The settings of a laboratory instrument are chosen by turning and pushing one knob, often in gloves.

Requirements, measured from the knob's underside:
- It sits on an encoder shaft of 6 mm diameter that rises 8.5 mm into it. The shaft has a flat, 2.5 mm from its axis, over its last 7 mm.
- It must come off for service, and must not slip at 12 N mm of detent torque.
- It is pushed in by 0.5 mm with 5 N. The panel's film lies 1.3 mm below the underside.
- A display window begins 32 mm from the axis, so keep within a radius of 30 mm.
- It is wiped with 70% ethanol.
- We need 1,000 a year.

A round part in these numbers is a quick job on a bar lathe, and anodised aluminium stands ethanol. The grip is 36 mm across and knurled, so that gloves hold it. At that radius the 12 N mm detent takes only 12 / 18 = 0.7 N at the fingers.

A 40 mm rim at the foot keeps fingertips off the panel. Pushed in, the knob still clears the film by 0.8 mm.

The bore is 6 mm and 8.5 mm deep, in a height of 11 mm, so 2.5 mm closes the front. An M3 set screw bears on the shaft's flat, 5.5 mm up, which stops slip and lets the knob come off. Its hole is opened to 3.4 mm over the outer 8 mm, so only the inner 7 mm is threaded and a short screw sits out of sight. The outer edge has a 1 mm chamfer.

CAD program (build123d, mm):

```python
"""Knob."""

from build123d import *

UP = (0, 0, 1)
DOWN = (0, 0, -1)
FRONT = (0, -1, 0)
BACK = (0, 1, 0)
UNDER = (Align.CENTER, Align.CENTER, Align.MAX)
CUT = Mode.SUBTRACT
CLEAR = {2: 2.4, 3: 3.4, 4: 4.5, 5: 5.5}


def facing(way, points):
    return [Location(Plane(p, z_dir=way)) for p in points]


def level(z, points, way=UP):
    return facing(way, [(x, y, z) for x, y in points])


def across(y, points, way=BACK):
    return facing(way, [(x, y, z) for x, z in points])


knob_d, knob_body, knob_high, knob_rim = 40, 36, 11, 2.5
knob_shaft, knob_bore, knob_screw_z = 6, 8.5, 5.5
knob_screw = across(-knob_body / 2, [(0, knob_screw_z)], FRONT)


def holes(d, places, deep=None):
    with Locations(*places):
        Hole(d / 2) if deep is None else Cylinder(d / 2, deep, align=UNDER, mode=CUT)


# Its grip is finely knurled, and drawn plain
r = knob_body / 2
with BuildPart() as knob:
    with BuildSketch(Plane.XZ):
        Polygon((0, 0), (knob_d / 2, 0), (knob_d / 2, knob_rim - 1), (r, knob_rim + 1), (r, knob_high - 1), (r - 1, knob_high), (0, knob_high), align=None)
    revolve()
    holes(knob_shaft, level(0, [(0, 0)], DOWN), knob_bore)
    holes(3, knob_screw, r)
    holes(CLEAR[3], knob_screw, 8)

result = knob.part
```
